At a robot's shoulder and elbow, a servo motor drives the reducer through a spur pair. One housing should serve both joints, so we need 600 a year.

Heights are from the end of the reducer's output spigot, about its axis. That end has three M12 threads on a 144 circle, one of them opposite the motor, and a 6.5 mm dowel hole, 9 deep, 80 mm from the axis and 69° from the motor's side, anticlockwise as seen from the motor. The link's bore, 176 mm, surrounds the first 27 mm. On the axis turns a gear whose wheel is 88 across, from 90 to 116 up; its outer bearing, 25 x 52 x 15, ends at 133. The motor's axis lies 72 mm aside. Its pinion is 64 across, from 72 to 118 up, and must come out with the motor. The motor's face is 146 up, with a pilot of 180 x 4 and four M12 screws on a 215 circle.

The motor weighs about 35 kg and gives 150 N m at peak, 5 kN at the pinion's teeth. The gears run in oil; outside it is dusty and wet.

The 72 mm between gear and motor decides how the teeth run, so one piece holds both the outer bearing and the motor's pilot. Two joined rooms under a wide plate suit a cored casting; ductile iron takes the tooth load and the hanging motor.

The foot is 176 across and 30 thick. It centres in the link's bore, and an O-ring groove in its rim keeps the oil in. The three screw holes lie inside that ring, so the foot's end goes on with liquid sealant; without it, oil would creep out past the screws. A 6 mm dowel clocks it. The rooms are 96 and 72 across, which gives both gears 4 mm all round, with walls of 10.

The roof starts 120 up and is bored for the bearing with 0.04 of play, since the inner ring turns under load and has the tight fit. The seat ends at 133.3, for 0.3 of end float. Beside it a throat of 68 lets the 64 mm pinion out.

Two of the foot's three screws lie under the motor, so 20 mm holes through the plate admit screws and key. The motor's O-ring sits inside those holes.

CAD program (build123d, mm):

```python
"""Motor adaptor."""

import math
from dataclasses import dataclass, replace
from build123d import *

LEAD_IN = 1
SEAT_PLAY, PILOT_PLAY = 0.04, 0.08  # on the seats of reducers, hubs, adaptors and the centre gears' bearings, and on those of motors: bought spigots keep their sizes
END_FLOAT = 0.3  # of a shaft between its bearings' shoulders
GLAND_DEEP = 2
GLAND_WIDE = 3.4
PITCH = {3: 0.5, 4: 0.7, 5: 0.8, 6: 1, 8: 1.25, 10: 1.5, 12: 1.75, 16: 2, 20: 2.5, 24: 3}
TAP_DRILL = {3: 2.5, 4: 3.3, 5: 4.2, 6: 5, 8: 6.8, 10: 8.5, 12: 10.2, 16: 14, 20: 17.5, 24: 21}
CLEARANCE = {3: 3.4, 4: 4.5, 5: 5.5, 6: 6.6, 8: 9, 10: 11, 12: 13.5, 16: 17.5, 20: 22, 24: 25}
POINT = 0.3  # a drill's point, in diameters
DOWELS = {6: 16, 8: 20, 16: 40, 20: 40}  # ISO 8734: diameter and length; half stands in each piece


@dataclass(frozen=True)
class Holes:
    """Like holes in one face; the face's z points out of the metal."""
    face: Plane
    spots: list
    d: float
    depth: float
    pitch: float = 0  # tapped
    through: bool = True
    reamed: bool = False
    sink: tuple = ()  # counterbore: diameter, depth
    bevel: float = 0  # countersink's diameter

    @property
    def core(self):
        return TAP_DRILL[self.d] if self.pitch and self.pitch == PITCH.get(self.d) else self.d - self.pitch

    @property
    def drilled(self):
        return self.depth + (0 if self.through else 3 * self.pitch)

    def places(self, lift=0):
        """Where the screws' heads bear."""
        return [self.face.location * Pos(x, y, lift - (self.sink[1] if self.sink else 0)) for x, y in self.spots]

    def threads(self):
        return [{"male": False, "d": self.d, "pitch": self.pitch, "from": tuple(p.position), "to": tuple((p * Pos(0, 0, -self.depth)).position)} for p in self.places()]


def clear(face, spots, m, depth, sink=()):
    return Holes(face, spots, CLEARANCE[m], depth, sink=sink)


def tapped(face, spots, m, depth, through=False, pitch=None):
    return Holes(face, spots, m, depth, pitch or PITCH[m], through)


def dowelled(face, spots, d=8):
    return Holes(face, spots, d, DOWELS[d] / 2 + 1, through=False, reamed=True)


def meeting(h, frame=Plane.XY):
    """The holes that meet h in the next piece, in which h's own piece stands at frame."""
    return replace(h, face=flipped(Plane(frame.location * h.face.location)), spots=[(x, -y) for x, y in h.spots])


def polar(r, angle):
    return r * math.cos(math.radians(angle)), r * math.sin(math.radians(angle))


def ring(r, count, start=0):
    return [polar(r, start + k * 360 / count) for k in range(count)]


def up(z, x=0, y=0):
    return Plane((x, y, z), (1, 0, 0), (0, 0, 1))


def down(z, x=0, y=0):
    return Plane((x, y, z), (1, 0, 0), (0, 0, -1))


def flipped(plane):
    return Plane(plane.origin, plane.x_dir, -plane.z_dir)


@dataclass(frozen=True)
class Motor:
    """A housed servo motor; z = 0 is its flange's face, and the shaft points to -z."""
    name: str
    bought: str
    rated: float  # N m
    peak: float
    flange: float
    corner: float  # radius over the flange's corners
    plate: float
    pilot: float
    circle: float
    screw: int
    body: float
    flat: float
    seam: float
    length: float
    shaft: tuple  # diameter, length
    key: tuple  # width, height, length, depth in the hub
    end_screw: int
    plugs: tuple  # power and resolver: diameter, thread, length, rating

    def spots(self):
        return ring(self.circle / 2, 4, 45)


PILOT_HIGH, RESOLVER_PLUG = 4, (26, 23, 64, "12 pins, 160 V, 7 A")
ARM_MOTOR = Motor("Arm motor", "AC servo motor 8.2 kW, 400 V, 31 A (100 A peak), 48 N m at standstill, 150 N m peak, 4000 rpm, flange 192, with 24 V 120 N m brake, oil-tight shaft seal, resolver and PT1000", 48, 150, 192, 120, 14, 180, 215, 12, 184, 116, 164, 288, (38, 58), (10, 8, 45, 3.3), 8,
                  ((42, 40, 92, "6 pins, 630 V, 75 A, 120 A for 10 s"), RESOLVER_PLUG))


@dataclass(frozen=True)
class Reducer:
    """A two-stage cycloidal reducer about z, its planets toward +z."""
    name: str
    kind: str
    rated: int  # N m
    faces: tuple  # z of the carrier's plain face and of the hold flange's
    case: tuple  # z from, z to, radius under the flange, radius above it
    flange: tuple  # z from, z to, radius
    bolts: tuple  # case: circle's radius, count, thread, first angle
    output: tuple  # carrier: circle's radius, thread, depth, angles between two cranks
    ring: tuple  # pins: circle's radius, pin's radius, throw of the cranks
    discs: tuple  # z from, width
    bearing: tuple  # main bearings: section, width, and how far they are let into the case
    seal: tuple  # z from, z to, lip's radius, seat's radius
    gears: tuple  # module, sun's teeth, planet's teeth
    planets: tuple  # z from, z to
    bore: float  # radius through the carrier
    pilot: float  # radius of the carrier's spigot
    dowel: float  # radius at which a dowel clocks the carrier
    hollow: bool = False

    @property
    def core(self):
        """The carrier's radius inside the main bearings."""
        return self.ring[0] + self.bearing[2] - self.bearing[0]

    @property
    def peak(self):
        """At start and stop."""
        return 2.5 * self.rated

    @property
    def bought(self):
        return f"cycloidal reducer, {self.kind}, ratio {self.ratio:.1f}, {self.rated} N m, {self.peak:g} N m peak"

    @property
    def cranks(self):
        return self.gears[0] * (self.gears[1] + self.gears[2]) / 2

    @property
    def held(self):
        """Where the hold flange begins."""
        return self.discs[0] + 2 * (self.discs[1] + DISC_GAP)

    @property
    def ratio(self):
        """Turns of the sun for one of the joint, as its motor sees them: a hollow unit's motor stands on the case."""
        return PINS * self.gears[2] / self.gears[1] + self.hollow

    def case_spots(self):
        return ring(self.bolts[0], self.bolts[1], self.bolts[3])

    def output_spots(self):
        return [polar(self.output[0], a + k) for k in THIRDS for a in self.output[3]]


PINS, DISC_GAP, THIRDS = 52, 2, (0, 120, 240)
FOUR = (38, 52.5, 67.5, 82)
SPIGOT_HIGH = 4
R2 = Reducer("Reducer 2", "two output faces, frame 402, with input bearing", 12000, (-70, 165), (-50, 155, 168, 172), (81, 101, 201), (189, 32, 12, 180 / 32), (128, 16, 36, FOUR),
             (152, 5, 2), (-8, 44), (12, 28, 0), (143, 155, 156, 164), (1.5, 18, 72), (137, 162), 20.5, 88, 105)
ADAPTOR_BOLTS, ADAPTOR_DOWEL = (72, 12), polar(80, 69)  # circle's radius and thread, between the planets


@dataclass(frozen=True)
class Stage:
    """A spur pair from a motor to its reducer's sun."""
    module: float
    pinion: int
    wheel: int

    @property
    def distance(self):
        return self.module * (self.pinion + self.wheel) / 2

    @property
    def ratio(self):
        return self.wheel / self.pinion


STAGE_ARM = Stage(2, 30, 42)
BEARING_ARM = (25, 52, 15)
ARM_BEARINGS_Z = (-46, 122)
ARM_MOTOR_TURN = 77
ADAPTOR_HIGH, ADAPTOR_FOOT, ADAPTOR_PLATE, ADAPTOR_WALL, ADAPTOR_THROAT = 146, 30, 16, 10, 34
WHEEL_ROOM, PINION_ROOM, ADAPTOR_ROOF = 48, (36, 68), 120  # radius; radius and floor


def broken(profile):
    """The corners of a profile; one given as (r, z, c) is chamfered by c."""
    points = []
    for k, p in enumerate(profile):
        for other in (profile[k - 1], profile[(k + 1) % len(profile)]) if len(p) > 2 else (None,):
            share = p[2] / math.dist(p[:2], other[:2]) if other else 0
            points.append((p[0] + share * (other[0] - p[0]), p[1] + share * (other[1] - p[1])) if other else p)
    return points


def sketch(points, plane=Plane.XY, radius=0):
    """A polygon on a plane, its corners rounded if asked."""
    face = Face(Wire.make_polygon(points))
    return plane * (face.fillet_2d(radius, face.vertices()) if radius else face)


def spin(profile, plane=Plane.XY, mode=Mode.ADD, cast=False):
    """Revolves (radius, height) points about a plane's z. A third number is a chamfer, or on a casting a radius."""
    section = sketch([p[:2] for p in profile] if cast else broken(profile))
    for r, z, radius in [p for p in profile if cast and len(p) > 2]:
        section = section.fillet_2d(radius, [section.vertices().sort_by_distance((r, z, 0))[0]])
    revolve(Plane(plane.origin, plane.x_dir, -plane.y_dir) * section, Axis(plane.origin, plane.z_dir), mode=mode)


def rod(r, z0, z1, plane=Plane.XY, at=(0, 0)):
    return Solid.make_cylinder(r, z1 - z0, Plane(plane.location * Pos(*at, z0)))


def cut(*shapes):
    add(list(shapes), mode=Mode.SUBTRACT)


def seat(plane, steps, stock=0):
    """Bores (radius, depth) steps into a face, the first with its lead-in. With stock, as cast."""
    profile, top = [(0, stock + 0.01), (steps[0][0] - stock + LEAD_IN, stock + 0.01)], stock - LEAD_IN
    for r, depth in steps:
        profile += [(r - stock, top), (r - stock, top := stock - depth)]
    spin(profile + [(0, top)], plane, Mode.SUBTRACT)


def drill(*groups):
    """Threads are plain, at their major diameter."""
    for h in groups:
        r, core = h.d / 2, h.core / 2
        profile = [(0, 1), *([(h.sink[0] / 2, 1), (h.sink[0] / 2, -h.sink[1]), (r, -h.sink[1])] if h.sink else [(h.bevel / 2 + 1, 1), (r, r - h.bevel / 2)] if h.bevel else [(r, 1)])]
        if h.through:
            profile += [(r, -h.depth - 1), (0, -h.depth - 1)]
        else:
            profile += [(r, -h.depth), *([(core, -h.depth), (core, -h.drilled)] if h.pitch else []), (0, -h.drilled - POINT * h.core)]
        tool = Solid.revolve(sketch(profile, Plane.XZ), 360, Axis.Z)
        cut(*[h.face.location * Pos(x, y) * tool for x, y in h.spots])


def motor_outline(m, plane):
    with BuildSketch(plane) as outline:
        Rectangle(m.flange, m.flange)
        Circle(m.corner, mode=Mode.INTERSECT)
    return outline.sketch


def adaptor_dowel(z):
    return dowelled(up(z), [ADAPTOR_DOWEL], 6)


def spigot_seat(r, depth):
    return r + SEAT_PLAY / 2, depth


def motor_seat(m):
    """An O-ring lies on its floor."""
    return [(m.pilot / 2 + PILOT_PLAY / 2, PILOT_HIGH + GLAND_DEEP)]


SPOT_FACE = 2  # deep
ADAPTOR_FACE = Plane(Pos(STAGE_ARM.distance, 0, ADAPTOR_HIGH) * Rot(0, 0, ARM_MOTOR_TURN))
ADAPTOR_SCREWS = clear(up(ADAPTOR_FOOT), ring(ADAPTOR_BOLTS[0], 3, 60), ADAPTOR_BOLTS[1], ADAPTOR_FOOT, (19, SPOT_FACE))
ADAPTOR_THREADS = tapped(ADAPTOR_FACE, [ARM_MOTOR.spots()[k] for k in (0, 2, 3)], ARM_MOTOR.screw, ADAPTOR_PLATE, True)
ADAPTOR_BLIND = tapped(ADAPTOR_FACE, ARM_MOTOR.spots()[1:2], ARM_MOTOR.screw, 18)  # over the wheel's wall
ADAPTOR_CLOCK = meeting(adaptor_dowel(0))
ADAPTOR_HOLES = [ADAPTOR_SCREWS, ADAPTOR_THREADS, ADAPTOR_BLIND, ADAPTOR_CLOCK]
ADAPTOR_SEAT = [(motor_seat(ARM_MOTOR)[0][0], PILOT_HIGH + 0.5), (ADAPTOR_THROAT + 6, PILOT_HIGH + GLAND_DEEP)]  # the motor's O-ring lies inside the key holes
ADAPTOR_GROOVE = (R2.pilot - GLAND_DEEP, 10, 10 + GLAND_WIDE)  # for the O-ring in the link's bore: radius, z from, z to
ROOF_SEAT = spigot_seat(BEARING_ARM[1] / 2, ARM_BEARINGS_Z[1] + BEARING_ARM[2] + END_FLOAT - SPIGOT_HIGH - ADAPTOR_ROOF)
ROOF_RELIEF = (22, ROOF_SEAT[1] + 2)


def adaptor_casting(stock=0):
    """Stands on the carrier's spigot, inside the link's bore. Its roof holds the arm gear's outer bearing and, beside it, the motor: one piece sets their distance."""
    r, under, (floor, a, b), (room, low) = R2.pilot + stock, ADAPTOR_HIGH - ADAPTOR_PLATE, ADAPTOR_GROOVE, PINION_ROOM
    with BuildPart() as adaptor:
        groove = [] if stock else [(r, a), (floor, a), (floor, b), (r, b)]
        spin([(0, -stock), (r, -stock, LEAD_IN), *groove, (r, ADAPTOR_FOOT), (WHEEL_ROOM + ADAPTOR_WALL, ADAPTOR_FOOT), (WHEEL_ROOM + ADAPTOR_WALL, ADAPTOR_HIGH + stock), (0, ADAPTOR_HIGH + stock)])
        add([rod(room + ADAPTOR_WALL, low - ADAPTOR_WALL, under, at=(STAGE_ARM.distance, 0)), rod(12, -34, 0, ADAPTOR_FACE, ADAPTOR_BLIND.spots[0])])
        extrude(motor_outline(ARM_MOTOR, ADAPTOR_FACE.offset(-ADAPTOR_PLATE)), ADAPTOR_PLATE + stock)
        cut(rod(WHEEL_ROOM, -10, ADAPTOR_ROOF), rod(room, low, ADAPTOR_ROOF, at=(STAGE_ARM.distance, 0)), rod(ADAPTOR_THROAT, -30, 10, ADAPTOR_FACE))
        cut(*[rod(10, under - 1, ADAPTOR_HIGH + 10, at=p) for p in ADAPTOR_SCREWS.spots])  # for the screws and their key
        seat(ADAPTOR_FACE, ADAPTOR_SEAT, stock)
        if not stock:
            seat(down(ADAPTOR_ROOF), [ROOF_SEAT, ROOF_RELIEF])
    return adaptor.part


with BuildPart() as adaptor:
    add(adaptor_casting())
    drill(*ADAPTOR_HOLES)

result = adaptor.part
```
